A transfer cart needs a wall across its front end that ties deck, side skirts and main beams together and takes knocks; 40 are needed a year. Heights are from the floor, widths from the centreline: the deck's underside is at 638 mm, the skirts' outer faces are at ±1470, and all frame members end 35 mm behind the edge of the 3000 mm wide deck. A cabinet 810 wide, with its top at 518, is raised into place from below. The wall also carries a lamp at each (±1350, 495), with a cable and two M4 screws 94 apart vertically; a sensor hood on M5 screws at ±45, heights 560 and 592, with its cable at (21, 578); and a rating plate on 3 mm rivets, 142 x 84 apart, about (508, 575). A charging connector, 33 wide and 70 high, looks out at (678, 371).

One flat 10 mm plate of S235 does all of this. It is laser-cut, then drilled and tapped, and painted with the welded frame.

It is 2970 wide, so it passes each skirt by 15 mm and leaves a ledge for a fillet weld, still inside the deck's edge. It reaches from the deck down to 250 mm, with lower corners of R80.

The cabinet's opening is a notch, open at the bottom, because the cabinet comes from below. At 816 wide and up to 521 high it leaves 3 mm at the sides and top. A bridge 117 mm high remains above it and carries the hood.

The connector gets a 40 x 80 window. Lamp and hood screws go into threads in the plate, so no nuts are needed behind it. The three cable holes are 14 mm, which leaves room for a grommet.

CAD program (FreeCAD, mm):

```python
"""Front plate."""

import FreeCAD as App
import Part
from FreeCAD import Vector

SIDES = (-1, 1)
HEIGHT = 650
DECK_T = 12
UNDER = HEIGHT - DECK_T
PLATE_T = 10  # end plates, skirts, ribs
END_W = 2970
END_LOW = 250
END_R = 80
LAMP_Y, LAMP_Z, LAMP_SCREWS = 1350, 495, 94
HOOD_Z = 580
HOOD_W = 64
HOOD_SCREWS = [(x, y) for x in (-45, 45) for y in (-20, 12)]
SENSOR_W = 18
SENSOR_AT = (-2, 52)
RATING_AT = (508, 575)
RATING_RIVETS = (142, 84)
CHARGE_AT, CHARGE_CUT = (678, 371), (40, 80)
CABLE_HOLE = 14  # behind lamps and sensors
CAB_W = 810
CAB_H = 320
CAB_Z = 358
CAB_GAP = 3
SHEET = 2
CAB_TOP = CAB_Z + CAB_H / 2


def corners(w, h):
    return [(i * w / 2, j * h / 2) for i in SIDES for j in SIDES]


def holes(d, points):
    """Round holes through the plate."""
    return [Part.makeCylinder(d / 2, PLATE_T, Vector(x, y, 0)) for x, y in points]


def rounded_box(x, y, w, h, r):
    """Plate-thick block centred on x, y, with rounded upright edges."""
    box = Part.makeBox(w, h, PLATE_T, Vector(x - w / 2, y - h / 2, 0))
    return box.makeFillet(r, [e for e in box.Edges if e.BoundBox.ZLength > PLATE_T / 2])


LAMP_HOLES = [(s * LAMP_Y, LAMP_Z + k * LAMP_SCREWS / 2) for s in SIDES for k in SIDES]
HOOD_HOLES = [(x, HOOD_Z + y) for x, y in HOOD_SCREWS]
RIVET_HOLES = [(RATING_AT[0] + x, RATING_AT[1] + y) for x, y in corners(*RATING_RIVETS)]
SENSOR_Y = HOOD_W / 2 - SHEET - SENSOR_W / 2
SENSOR_Z = HOOD_Z + SENSOR_AT[0]


def make_rear_plate():
    plate = Part.makeBox(END_W, UNDER - END_LOW, PLATE_T, Vector(-END_W / 2, END_LOW, 0))
    low_corners = [
        e for e in plate.Edges
        if e.BoundBox.ZLength > PLATE_T / 2 and e.CenterOfMass.y < END_LOW + 1
    ]
    plate = plate.makeFillet(END_R, low_corners)
    return plate.cut(
        holes(CABLE_HOLE, [(-LAMP_Y, LAMP_Z), (LAMP_Y, LAMP_Z), (SENSOR_Y, SENSOR_Z)])
        + holes(4, LAMP_HOLES)
        + holes(5, HOOD_HOLES)
    )


cab_cut = rounded_box(0, CAB_TOP + CAB_GAP - CAB_H / 2, CAB_W + 2 * CAB_GAP, CAB_H, 3)
charge_cut = rounded_box(*CHARGE_AT, *CHARGE_CUT, 3)

result = make_rear_plate().cut([cab_cut, charge_cut] + holes(3.1, RIVET_HOLES))
Part.show(result)
```
